The top of a vehicle's base is closed by two alike covers, which meet around a column that is already in place. Design one of them.

Datum: vehicle centre at floor level, y along, z up. The outline begins at y = 0, z = 282, running level: 4 mm flat, an arc of R2400 through 5.1°, 4 mm flat, an arc of R64 through 77.9°, then flat again. The cover ends 4 mm into that flat, where an end panel follows. Light strips stand on both sides, with inner faces at x = ±157.

The column is 160 mm across, at the centre; a rubber trim, 3 mm thick, goes between it and the cover's edge. Supports run under both side edges, outward from x = ±144.

It carries nothing but a hand pushing with 50 N. Indoors; it is seen by customers. 400 a year.

The shape bends in one direction only, so a flat sheet can make it. I cut 3 mm ABS to its outline, bend it hot over a form and paint it. The same form serves both covers, and at 400 a year an injection mould is not worth its tooling.

The cover is 313.4 mm wide, which leaves 0.3 mm to each light strip. It stops 0.25 mm short of both seams, so neighbours meet with a 0.5 mm gap.

Half of a 166 mm hole is cut into the inner edge: 160 for the column and 3 mm of trim all round. The two covers close round the column from both ends, and it never has to come off.

A 50 N push midway between supports 288 mm apart gives 3.6 N m. On a strip 150 mm long that is 16 MPa, even without help from the curve.

CAD program (FreeCAD, mm):

```python
"""Hood."""

import math
import FreeCAD as App
import Part
from FreeCAD import Vector

BASE_TOP = 282
OUTLINE = [(4, 2400, 5.1), (4, 64, 77.9), (8, 200, 7), (32, 200, 5), (42, 250, 7), (4, 46, 78)]
SKIN_T, SKIN_HALF, SEAM = 3, 156.7, 0.5
TRIM_WEB = 3
COLUMN_D = 160
STRETCHES = [part for flat, r, turn in OUTLINE for part in ((flat, 0), (r * math.radians(turn), 1 / r))]  # length, curvature
STATIONS = [sum(length for length, _ in STRETCHES[:k]) for k in range(len(STRETCHES) + 1)]
PANEL_SEAM = (STATIONS[4] + STATIONS[5]) / 2


def on_outline(run, inset=0):
    """The point that lies so far along the side outline and so far inside it, and the outline's slope there."""
    y, z, slope = 0, BASE_TOP, 0
    for length, curve in STRETCHES:
        step = max(min(run, length), 0)
        chord = 2 * math.sin(step * curve / 2) / curve if curve else step
        y, z = y + chord * math.cos(slope + step * curve / 2), z - chord * math.sin(slope + step * curve / 2)
        slope, run = slope + step * curve, run - length
    return y - inset * math.sin(slope), z - inset * math.cos(slope), slope


def spot(run, inset=0):
    y, z, _ = on_outline(run, inset)
    return Vector(0, y, z)


def follow(start, end, inset):
    """Draws the side outline between two runs."""
    edges = []
    for a, b, (_, curve) in zip(STATIONS, STATIONS[1:], STRETCHES):
        a, b = max(a, start), min(b, end)
        if b - a > 1e-6 and curve:
            edges.append(Part.Arc(spot(a, inset), spot((a + b) / 2, inset), spot(b, inset)).toShape())
        elif b - a > 1e-6:
            edges.append(Part.LineSegment(spot(a, inset), spot(b, inset)).toShape())
    return edges


def band(start, end, outer, inner):
    """A band along the side outline, between two insets."""
    edges = follow(start, end, outer) + follow(start, end, inner)
    edges.append(Part.LineSegment(spot(start, outer), spot(start, inner)).toShape())
    edges.append(Part.LineSegment(spot(end, outer), spot(end, inner)).toShape())
    return Part.Face(Part.Wire(Part.sortEdges(edges)[0]))


profile = band(SEAM / 2, PANEL_SEAM - SEAM / 2, 0, SKIN_T)
profile.translate(Vector(-SKIN_HALF, 0, 0))
hood = profile.extrude(Vector(2 * SKIN_HALF, 0, 0))
hood = hood.cut(Part.makeCylinder(COLUMN_D / 2 + TRIM_WEB, BASE_TOP + 1))

result = hood
Part.show(result)
```
